- Presses a clear plastic pane against the inside of a cabinet door, behind a lattice of small openings through which crews look in.
- All sizes are centred on the window.
- Pane: 300 x 214 and 4 thick, with a 6 mm hole at each corner, on 278 x 192.
- An M4 stud from the door passes through each hole and ends 6.5 above the pane's inner face. The nuts are 7 across flats and 3.2 high.
- View: the lattice covers 249.5 x 162.5, and none of it may be hidden.
- Room: a door stiffener runs upright, 155 from the window's centre on the lock side.
- The only load is the clamping force of the four nuts.
- Damp indoor air, up to 40 °C. It is seen only with the door open.
- Two windows a door: 1,200 pieces a year.

Nuts alone would not hold the pane: 7 mm across flats over a 6 mm hole leaves a rim of 0.5 mm. A frame bridges the holes: it presses on the pane round each nut and backs the edge between them, where so thin a strip hardly presses.

It is a flat ring, 300 x 214 outside like the pane, which keeps it 5 mm from the stiffener. The opening is 256 x 170, so at least 3 mm stays free round the lattice. That leaves a border 22 wide, with the studs in its middle. The four holes are 4.5 for M4.

The thickness is 1.5 mm. Frame and nut then take 4.7 of the stud's 6.5 mm, and the nut has its full thread.

I cut it by laser from galvanised DX51D sheet. The zinc is already on, so the frame needs no coating step, and its plain look does not matter inside the door.

The model, in build123d:

```python
"""Pane frame."""

from build123d import *

def grid(xs, ys, centre=(0, 0)):
    return [Vector(centre) + (x, y) for x in xs for y in ys]


def pair(apart):
    return -apart / 2, apart / 2


SKIN = 1.5
WINDOW_CLEAR = (256, 170)
PANE = (300, 214)
PANE_STUDS = grid(pair(278), pair(192))
PLANES = {"x": (Plane.YZ, 1), "y": (Plane.XZ, -1), "z": (Plane.XY, 1)}
ORIGIN = Vector(0, 0)


def circles(d, *centres):
    with BuildSketch() as sketch:
        with Locations(*centres or [ORIGIN]):
            Circle(d / 2)
    return sketch.sketch


def panels(size, *centres, r=0):
    with BuildSketch() as sketch:
        with Locations(*centres or [ORIGIN]):
            RectangleRounded(*size, r) if r else Rectangle(*size)
    return sketch.sketch


def pad(sketch, axis, start, end, mode=Mode.ADD):
    """Extrudes a sketch between two places on an axis."""
    plane, sign = PLANES[axis]
    extrude(plane.offset(sign * min(start, end)) * sketch, amount=abs(end - start), dir=plane.z_dir * sign, mode=mode)


def flat(sketch, t):
    with BuildPart() as piece:
        pad(sketch, "z", 0, t)
    return piece.part


hole = 4.5

result = flat(panels(PANE, r=4) - panels(WINDOW_CLEAR, r=4) - circles(hole, *PANE_STUDS), SKIN)
```
